Design the moving trailing edge of a drone's left wing; it steers pitch and roll. Measure from the inner end of the hinge line, which lies 2.1 to 2.6 mm under the upper skin.

- Wing bay: from -0.6 to 454.6 mm along the hinge; its front wall is 0.6 mm ahead of the line. The outer end is raked 6°, longer toward the rear.
- Continue the wing's section: 13 to 17 mm thick at the hinge, 0.9 mm at the trailing edge. Chord behind the hinge is 75, 67, 93 and 84 mm at 0, 147, 349 and 450 mm.
- Four bought hinges at 26, 102, 255 and 410 mm. Leaves are 14 long, 16 wide and 0.8 mm thick, sloping 8° down to the rear; barrels are 2.6 mm.
- A 1.5 mm control horn at 89 mm. Its tab lies 7 to 24 mm behind the hinge and reaches 7 mm below it.
- Travel ±20°. Air load 0.22 N m; the servo can apply 1.0 N m.
- Outdoors, -10 to +40 °C. 20 a year.

A long, thin, twisted hollow shape at 20 a year suits powder printing in PA12, painted. At 454 mm it must lean across our 380 mm chamber.

The skin is 0.8 mm, with 0.8 mm ribs about every 65 mm to keep it from buckling under the servo's torque. The front face slopes back at 24°, so the lower edge clears the wing at 20° down.

Printed hinge pitch is never exact. The leaf slots are therefore 19 mm wide for 16 mm leaves, and each hinge can shift 1.5 mm either way before it is bonded. Solid material backs each slot. The horn's slot is open at the upper skin, so the horn drops in from above.

Loose powder must get out of every cell. A row of 6 mm holes in the sloped face looks straight at the trailing edge, and 5 mm holes join the cells through the ribs.

The part in CadQuery (millimetres):

```python
"""Left elevon.

It is drawn in the drone's axes: x forward, y to the left, z up, with the inner end of the hinge line at ELEVON_FROM.
The result is then moved and tilted 56 degrees about x, to fit the build chamber; that end comes to (57, -154.2, -167.4).
"""

import math
import cadquery as cq

WING = [
    (14, 118, 114, -228, 104, 13.5, 2.6), (40, 118, 119, -214, 107, 13.5, 2.6), (70, 107, 126, -203, 112, 12.5, 2.3),
    (110, 92, 135, -202, 118, 10.8, 2.1), (154, 81, 145, -207, 126, 10.0, 2.1), (230, 75, 164, -216, 143, 9.6, 2.1),
    (310, 83, 185, -215, 162, 9.3, 2.1), (390, 113, 204, -197, 178, 9.1, 2.1), (440, 140, 212, -181, 184, 8.9, 2.1),
    (490, 164, 214, -164, 185, 8.7, 2.1), (560, 167, 207, -151, 179, 8.8, 2.0), (660, 122, 185, -159, 165, 9.0, 1.8),
    (760, 61, 159, -183, 151, 9.2, 1.6), (860, 8, 140, -197, 137, 9.4, 1.5), (960, -45, 127, -194, 125, 9.6, 1.3),
    (1030, -95, 117, -186, 117, 9.8, 1.2), (1075, -135, 113, -179, 114, 11, 1.0), (1100, -161, 113, -171, 113, 14, 0)]
TRAILING_EDGE = 0.9
REFLEX = 0.72  # the camber line crosses the chord here, so that the wing trims in cruise with its elevons neutral
SKIN = 0.8
RIB = 0.8
BOND = 0.1
PLAY = 0.3
ELEVON_FROM, ELEVON_TO, ELEVON_LENGTH, ELEVON_RAKE = (-83, 515, 194.2), (-110, 964, 131.4), 454, 6
ELEVON_HINGES, ELEVON_RIBS = (26, 102, 255, 410), (60, 125, 190, 255, 320, 385)
LEAF, LEAF_SLANT, LEAF_FLOAT, BARREL_D = (14, 16, 0.8), -8, 1.5, 2.6  # the leaves are bonded in slots that leave them float along the hinge
HINGE_GAP, BEVEL, POWDER_HOLE, POWDER_PITCH = 0.6, 24, 6, 13
HORN_STATION, HORN_T, HORN_TAB = 89, 1.5, (-24, -7, 7)  # the station is the horn's place along the hinge
FAR = 400


def along(start, end):
    """A plane whose z runs from start to end; in the left wing its x points forward and its y down."""
    way = (cq.Vector(end) - cq.Vector(start)).normalized()
    return cq.Plane(start, cq.Vector(1, 0, 0) - way * way.x, way)


def shifted(plane, x=0, y=0, z=0):
    return cq.Plane(plane.toWorldCoords((x, y, z)), plane.xDir, plane.zDir)


def rod(d, z0, z1, on, x=0, y=0):
    return cq.Workplane(shifted(on, x, y, z0)).circle(d / 2).extrude(z1 - z0)


def block(x, y, z, on):
    return cq.Workplane(shifted(on, x[0], y[0], z[0])).box(x[1] - x[0], y[1] - y[0], z[1] - z[0], centered=False)


def about(size, middle=0):
    return middle - size / 2, middle + size / 2


def prism(corners, z0, z1, on):
    return cq.Workplane(shifted(on, z=z0)).polyline(corners).close().extrude(z1 - z0)


def steps(a, b, count):
    return [a + (b - a) * k / count for k in range(count + 1)]


def between(rows, s):
    """The row at s, on smooth curves through the rows."""
    k = min(max(sum(r[0] <= s for r in rows) - 1, 0), len(rows) - 2)

    def slope(j, i):
        a, b, c = rows[max(j - 1, 0)], rows[j], rows[min(j + 1, len(rows) - 1)]
        if a is b or b is c:
            return (c[i] - a[i]) / (c[0] - a[0])
        p, q = b[0] - a[0], c[0] - b[0]
        return ((b[i] - a[i]) * q / p + (c[i] - b[i]) * p / q) / (p + q)

    h = rows[k + 1][0] - rows[k][0]
    t = (s - rows[k][0]) / h
    return [(1 + 2 * t) * (1 - t) ** 2 * rows[k][i] + t * (1 - t) ** 2 * h * slope(k, i) + t * t * (3 - 2 * t) * rows[k + 1][i] + t * t * (t - 1) * h * slope(k + 1, i)
            for i in range(1, len(rows[0]))]


def foil_point(y, s):
    """A reflexed section at station y: s runs from -1 (lower trailing edge) through 0 (nose) to 1 (upper trailing edge)."""
    le_x, le_z, te_x, te_z, thick, camber = between(WING, y)
    u, chord = s * s, le_x - te_x
    half = chord * thick / 20 * (0.2969 * abs(s) - 0.126 * u - 0.3516 * u ** 2 + 0.2843 * u ** 3 - 0.1036 * u ** 4) + TRAILING_EDGE / 2 * u  # NACA four-digit thickness
    mean = le_z + (te_z - le_z) * u + chord * camber * 0.08 * u * (1 - u) * (1 - u / REFLEX)
    return cq.Vector(le_x - chord * u, y, mean + math.copysign(half, s))


def skin_z(x, y, side):
    """Height of the upper (1) or lower (-1) skin."""
    le_x, _, te_x, *_ = between(WING, y)
    return foil_point(y, side * math.sqrt((le_x - x) / (le_x - te_x))).z


def skin_y(plane, x, z, side):
    """Where the plane's y, through (x, z), meets the upper or lower skin."""
    y = 0
    for _ in range(4):
        p = plane.toWorldCoords((x, y, z))
        y += (skin_z(p.x, p.y, side) - p.z) / plane.yDir.z
    return y


def inward_normal(y, s):
    return (foil_point(y, s + 0.001) - foil_point(y, s - 0.001)).cross(foil_point(y + 1, s) - foil_point(y - 1, s)).normalized()


def foil(y, wall=0):
    le_x, _, te_x, _, thick, _ = between(WING, y)
    end = math.sqrt(1 - 2 * wall / (0.021 * thick * (le_x - te_x)))
    points = []
    for s in [end * math.sin(a) / math.sin(1.1) for a in steps(-1.1, 1.1, 20)]:
        normal = inward_normal(y, s)
        inward = cq.Vector(normal.x, 0, normal.z)
        points.append(foil_point(y, s) + inward * (wall / inward.Length ** 2))
    return cq.Wire.assembleEdges([cq.Edge.makeSpline(points, parameters=list(range(len(points)))), cq.Edge.makeLine(points[-1], points[0])])


def wing_loft(y0, y1, wall=0, pitch=36):
    """The wing between two stations; with a wall, the room inside it."""
    return cq.Workplane(obj=cq.Solid.makeLoft([foil(y, wall) for y in steps(y0, y1, round((y1 - y0) / pitch))]))


ELEVON = along(ELEVON_FROM, ELEVON_TO)


def elevon_plan(front, grow):
    """The elevon seen from above, from its square inner end to its raked outer end."""
    chord, end = 150, ELEVON_LENGTH + grow
    corners = [(front, -grow), (front, end), (-chord, end + (chord + front) * math.tan(math.radians(ELEVON_RAKE))), (-chord, -grow)]
    return prism(corners, *about(100), cq.Plane(ELEVON.origin, ELEVON.xDir, -ELEVON.yDir))


def leaf_plane(station):
    """Of an elevon hinge's leaf: x runs from the pin into the elevon."""
    return shifted(ELEVON, z=station).rotated((0, 0, LEAF_SLANT + 180))


def leaf_backing(station):
    length, width, thick = LEAF
    return block((-2, length), (-thick / 2 - 1.4, 8), about(width + 2 * LEAF_FLOAT + 2.4), leaf_plane(station))


def leaf_slot(station):
    """Open at its far end, for powder and spare glue."""
    length, width, thick = LEAF
    span, plane = about(width + 2 * LEAF_FLOAT), leaf_plane(station)
    return [block((0, length + 0.3), about(thick + 3 * BOND), span, plane), rod(BARREL_D + 2 * PLAY, *span, plane)]


def left_elevon():
    def outline(wall):
        nose = -HINGE_GAP - wall
        corners = [(nose, 0), (nose - 30 * math.tan(math.radians(BEVEL)), 30), (-120, 30), (-120, -10), (nose - 2, -10)]
        return prism(corners, -1, FAR * 2, ELEVON).intersect(elevon_plan(0, -wall))

    def middle(x, z):
        return (skin_y(ELEVON, x, z, 1) + skin_y(ELEVON, x, z, -1)) / 2

    tab_rear, tab_front, tab_depth = HORN_TAB
    # every cell is blown out through a row of holes in the bevel, which look straight at the trailing edge
    taken = [*((z, LEAF[1] / 2 + LEAF_FLOAT + 1.2) for z in ELEVON_HINGES), *((z, RIB) for z in ELEVON_RIBS), (HORN_STATION, HORN_T + 1)]
    vents = [z for z in range(POWDER_PITCH // 2, ELEVON_LENGTH - POWDER_HOLE, POWDER_PITCH) if all(abs(z - at) > half + POWDER_HOLE / 2 for at, half in taken)]

    cells = outline(SKIN)
    for z in ELEVON_HINGES:
        cells = cells.cut(leaf_backing(z))
    for z in ELEVON_RIBS:
        cells = cells.cut(block(about(FAR), about(100), about(RIB, z), ELEVON))
    cells = cells.cut(block((tab_rear - 2, 0), (-10, 20), about(HORN_T + 3, HORN_STATION), ELEVON))
    for z in (0, *ELEVON_RIBS, ELEVON_LENGTH):
        cells = cells.union(rod(5, *about(6, z), ELEVON, -20, middle(-20, z)))
    for z in vents:
        cells = cells.union(rod(POWDER_HOLE, -10, 0, cq.Plane(ELEVON.toWorldCoords((0, middle(-5, z), z)), ELEVON.zDir, ELEVON.xDir)))
    cells = cells.intersect(wing_loft(ELEVON_FROM[1] - 15, ELEVON_TO[1] + 15, SKIN))

    elevon = outline(0)
    for z in ELEVON_HINGES:
        for slot in leaf_slot(z):
            elevon = elevon.cut(slot)
    return (
        elevon
        .cut(block((tab_rear - BOND, tab_front + BOND), (-10, tab_depth), about(HORN_T + BOND, HORN_STATION), ELEVON))
        .intersect(wing_loft(ELEVON_FROM[1] - 16, ELEVON_TO[1] + 16))
        .cut(cells)
    )


result = left_elevon().translate((140, -740, -160)).rotate((0, 0, 0), (1, 0, 0), 56)
```
